Two of these stand side by side at each drive wheel of an indoor robot, and the wheel's carrier slides up and down on them.

Measure from the top face of the lower plate. The upper plate's underside is at 76 mm, and this part also holds the two plates apart. Both plates have a 6.6 mm hole on the rod's axis.

The carrier runs on two stacked bronze bushes, 10 mm bore and 16 mm outside, which lie from 11 to 43 mm at rest. It travels 11 mm down, where it meets the lower plate. It must be stopped after 8 mm up, and nothing else does that. A coil spring of 14.4 mm bore surrounds the rod from the carrier to the upper plate.

The wheel puts up to 250 N on the pair, 45 mm to one side of them. Floors are wet-mopped, and nobody will oil the rods. Yearly need: 200.

Wet floors and no oil point to stainless steel against bronze. Type 303 turns cleanly, and every feature here is round, so the lathe makes the whole part.

The length is 76 mm, set by the plates. The lower 51 mm is turned to 9.96 mm, a running fit in the 10 mm bushes. From there up the rod is 13 mm across. The upper bush ends at 43 mm at rest, so it meets that shoulder after exactly 8 mm of rise. Thirteen millimetres catches the bush and still passes inside the 14.4 mm spring.

Each end is tapped M6, 12 mm deep, so one screw through each plate clamps the rod and makes it a spacer as well.

The offset load gives 250 x 45 / 2 = 5,600 N mm a rod. At the weakest section, 9.96 mm with a 6 mm thread in it, that is at most 5,600 / 84 = 67 MPa, well within the steel's strength. The slender running part is turned against the tailstock to keep it straight.

The model, in CadQuery:

```python
"""Guide rod."""

import cadquery as cq

CHASSIS_Z = 64
CHASSIS_T = 10
DECK_Z = 150
CHASSIS_TOP = CHASSIS_Z + CHASSIS_T
WHEEL_D = 140
GUIDE_D = 10
GUIDE_STOP_D = 13
DROP, BUMP = 11, 8  # wheel travel: the ends of a 1:12 ramp ask about 8
BUSH_L = 16
CARRIER_LOW = CHASSIS_TOP + DROP - WHEEL_D / 2  # above the axle
CARRIER_HIGH = CARRIER_LOW + 2 * BUSH_L
POST_L = DECK_Z - CHASSIS_TOP
POST_THREAD = 12

GUIDE_STOP = CARRIER_HIGH + WHEEL_D / 2 + BUMP - CHASSIS_TOP
GUIDE_FIT = (GUIDE_D - 0.04) / 2
GUIDE_PROFILE = ((GUIDE_STOP_D / 2 - 0.5, POST_L), (GUIDE_STOP_D / 2, POST_L - 0.5), (GUIDE_STOP_D / 2, GUIDE_STOP), (GUIDE_FIT, GUIDE_STOP), (GUIDE_FIT, 0.5), (GUIDE_FIT - 0.5, 0))
POST_DRILL = POST_THREAD + 5
d = 6
pitch = 1

post = (
    cq.Workplane("XZ")
    .polyline([(0, POST_L), *GUIDE_PROFILE, (0, 0)])
    .close()
    .revolve(360, (0, 0), (0, 1))
)
for end in (">Z", "<Z"):
    post = post.faces(end).workplane(origin=(0, 0, 0)).cboreHole(d - pitch, d, POST_THREAD, POST_DRILL)

result = post
```
